In a motor-driven shear, two rods pull the blade beam down. Each rod swings on a fixed steel pin at its upper end, and this part is the bearing between them.

- Rod: 30 thick, with a bore of 50 for this part, which must stay put in it.
- Pin: 39.96 in diameter, hardened and ground. Grease comes out of a 4 mm hole in its side, at the middle of the rod's thickness.
- The pin is held between two steel cheeks 38 apart, with the rod midway. The rod must not rub on them.
- Load: 57.7 kN of pull in the heaviest cut.
- Motion: ±5.6° of swing, 25 times a minute, about 300 strokes a day.
- Workshop dust; greased weekly.
- 120 pieces a year.

Slow swinging under high load, with grease, suits a plain bush in cast tin bronze, CuSn12. It is turned from cast tube, so little metal is wasted in the bore.

The width of 36 mm leaves 1 mm to each cheek and stands 3 mm proud of the rod on both sides. Bronze therefore meets the cheeks before the rod does. Less groove and chamfers, 31 mm of width carries the load: 57,700 / (40 x 31) = 47 N/mm².

The outside is turned 0.06 mm over the rod's bore for a press fit. Pressing closes the inside by about 0.05 mm, so it is turned to 40.05 and ends near 40.00, with 0.04 mm of play on the pin. Tapered ends on the outside start the bush straight.

A ring groove, 4 mm wide and 1 deep, lies at the middle. It meets the pin's grease hole whichever way the bush was pressed in.

The part in FreeCAD (millimetres):

```python
"""Small end bush."""

import FreeCAD as App
import Part
from FreeCAD import Vector

PZ = Vector(0, 0, 1)
NZ = Vector(0, 0, -1)
ORIGIN = Vector(0, 0, 0)
GREASE_GROOVE = (4, 196, 1)
WRIST_D = 40
SMALL_END_D = 50
SMALL_END_W = 36
SMALL_END_PRESS = (0.06, 0.05)


def lead_in(body, d, z0, z1, size=1):
    """Chamfers both mouths of a bore along z."""
    bottom = Part.makeCone(d / 2 + size, d / 2, size, Vector(0, 0, z0), PZ)
    top = Part.makeCone(d / 2 + size, d / 2, size, Vector(0, 0, z1), NZ)
    return body.cut(bottom).cut(top)


def turn(corners):
    """A body of revolution about z through corners (r, z)."""
    points = [Vector(r, 0, z) for r, z in corners]
    profile = Part.Face(Part.makePolygon(points + points[:1]))
    return profile.revolve(ORIGIN, PZ, 360)


def rod_bush(bore, d, width, press, closing):
    """A bronze bush about z = 0 as it is turned, with lead-ins and a grease groove."""
    bore, r, half = bore + closing, (d + press) / 2, width / 2
    body = turn([(bore / 2, -half), (r - 0.5, -half), (r, 1.5 - half), (r, half - 1.5), (r - 0.5, half), (bore / 2, half)])
    body = lead_in(body, bore, -half, half, 0.5)
    groove = Part.makeCylinder(bore / 2 + GREASE_GROOVE[2], GREASE_GROOVE[0], Vector(0, 0, -GREASE_GROOVE[0] / 2))
    return body.cut(groove)


result = rod_bush(WRIST_D, SMALL_END_D, SMALL_END_W, *SMALL_END_PRESS)
Part.show(result)
```
